The nose of a robot vacuum rests on a swivelling roller. Please design the body that carries the roller and turns in the chassis.

Datum: swivel axis, floor at z 0. The chassis socket is 39 in diameter at its mouth, z 9, slightly narrower above, with its roof at z 27.5. A 3.0 steel stem turns freely in a 3.2 bore in the roof and comes down from it; its collar's lower face is at z 26.5 and its foot reaches 6.5 below that. The roller is a barrel, 17 in diameter at the middle, 12 at the ends and 18 long. Its axis is level, 10 mm off the swivel axis at z 8.5, on a 2.5 x 26 pin, knurled at one end, that must not turn or wander.

Usual load is 4 N; at worst the whole robot's 18 N. Stay 4 above the floor and keep hair out of the socket. Endless swivel, no upkeep. We build 100,000 a year.

A plain fork would leave the socket open to hair, so this one is a dome that fills it. Its rim is 37.6 across and leaves about 0.6 all round. The underside is at z 4.6.

The roller sits in a pocket 18.8 wide with 0.8 above it. Its pin is pressed into 2.47 holes in both cheeks and its knurl bites into one of them, so it neither turns nor wanders, and the cheeks leave its ends bare.

The stem is pressed into a 2.92 hole in a central post. The worst load acts 10 mm off the axis, so 18 N gives 180 N mm. At the foot of the hole the post is 6.3 thick, which makes about 8 MPa.

Acetal is tough enough for the press fits and slides easily if the dome touches the socket. It is injection moulded and parted at the rim, with two slides for the pin holes. The dome is a shell of about 1.8, with the pocket's walls near the same.

The model, in OpenSCAD:

```openscad
// Caster fork.

$fn = 96;

DRAFT = 0.6;
COVE = 0.9;
GRIP = 0.03;
SOCKET_D = 39.0;
CASTER_TRAIL = 10.0;
ROLLER_D = 17.0;
ROLLER_W = 18.0;
ROLLER_PIN_D = 2.5;
SOCKET_Z = 27.5;
STEM_D = 3.0;
STEM_COLLAR_T = 1.0;
STEM_BELOW = 6.5;

SLICE = 0.001;  // thickness of the outlines that a prism is hulled from
ARC_STEPS = 24;

function xy(p) = [p[0], p[1]];
function unit(v) = v / norm(v);

// The arc of radius r that rounds corner c between its neighbours p and n.
function rounded(p, c, n, r) =
    let (
        u = unit(p - c),
        v = unit(n - c),
        a = acos(u * v) / 2,
        centre = c + unit(u + v) * r / sin(a),
        from = c + u * r / tan(a) - centre,
        a0 = atan2(from[1], from[0]),
        sweep = sign(cross(c - p, n - c)) * (180 - 2 * a)
    )
    [for (i = [0:ARC_STEPS])
        let (t = a0 + sweep * i / ARC_STEPS)
        centre + r * [cos(t), sin(t)]];

// A polygon's points; a corner with a third number is rounded to that radius.
function plan(corners) =
    let (count = len(corners))
    [for (i = [0:count - 1])
        let (
            c = corners[i],
            p = corners[(i + count - 1) % count],
            n = corners[(i + 1) % count]
        )
        each (len(c) == 3 ? rounded(xy(p), xy(c), xy(n), c[2]) : [c])];

module rect(x0, x1, y0, y1, r = 0) {
    offset(r = r) offset(delta = -r)
        translate([x0, y0]) square([x1 - x0, y1 - y0]);
}

module both() {
    children();
    mirror([1, 0, 0]) children();
}

// The convex outline, drawn at start, extruded to end and narrowing by draft; r rounds the edges at end.
module prism(start, end, draft = DRAFT, r = 0) {
    h = abs(end - start);
    dir = sign(end - start);
    inset = (h - r) * tan(draft) + r / cos(draft);
    // [height, inset] of each slice
    rim = r > 0
        ? [for (i = [0:ARC_STEPS])
            let (t = draft + (90 - draft) * i / ARC_STEPS)
            [h - r + r * sin(t), inset - r * cos(t)]]
        : [[h, h * tan(draft)]];
    hull()
        for (s = concat([[0, 0]], rim))
            translate([0, 0, start + dir * s[0]])
                linear_extrude(SLICE, center = true)
                    offset(delta = -s[1]) children();
}

// A profile in (radius, z), revolved about z.
module turned(corners) {
    rotate_extrude($fn = 192) polygon(plan(corners));
}

ROLLER_Z = ROLLER_D / 2;
FORK_RIM_Z = 11.0;

r = SOCKET_D / 2 - 0.7;
half = ROLLER_W / 2 + 0.4;
top = SOCKET_Z - STEM_COLLAR_T;
rear = ROLLER_D / 2 + 0.7 - CASTER_TRAIL;

module inside() {
    intersection() {
        union() {
            prism(5, ROLLER_D + 2.6, r = COVE + 1.8)
                rect(-half - 1.9, half + 1.9, -25, rear + 1.8, 3);
            both()
                prism(5, ROLLER_Z + 3.6)
                    translate([half + 2.6, -CASTER_TRAIL]) circle(d = 11.8);
            prism(5, top) circle(d = 6.6);
        }
        turned([[0, 5.5], [12.6, 5.5, 15], [r - 1, FORK_RIM_Z + 0.4], [r - 0.8, 30], [0, 30]]);
    }
}

// bowed like the roller
module room() {
    offset(r = COVE + 0.3) offset(delta = -COVE - 0.3)
        intersection() {
            rect(-half, half, -25, 0);
            translate([0, rear - 30]) circle(d = 60, $fn = 360);
        }
}

difference() {
    union() {
        turned([
            [0, 4.6], [13, 4.6, 16], [r - 0.2, FORK_RIM_Z], [r, 20],
            [r - 1.6, 20], [r - 1.8, FORK_RIM_Z + 0.8, 2], [12.3, 6.4, 14], [0, 6.4]
        ]);
        inside();
        // cheeks
        both()
            prism(FORK_RIM_Z, ROLLER_Z - 2.8)
                rect(half - 1, half + 2.5, -CASTER_TRAIL - 3.4, -CASTER_TRAIL + 3.4);
    }

    prism(3, ROLLER_D + 0.8, r = COVE) room();

    // bare the pin's ends
    both()
        prism(3, ROLLER_Z + 1.9)
            intersection() {
                translate([half + 2.6, -CASTER_TRAIL]) circle(d = 8.2);
                rect(half + 1.95, 30, -30, 0);
            }

    // roller pin
    translate([0, -CASTER_TRAIL, ROLLER_Z])
        rotate([0, 90, 0])
            cylinder(d = ROLLER_PIN_D - GRIP, h = 2 * (half + 3), center = true);

    // stem
    translate([0, 0, top - STEM_BELOW - 0.4])
        cylinder(d = STEM_D - 0.08, h = STEM_BELOW + 1.4);
}
```
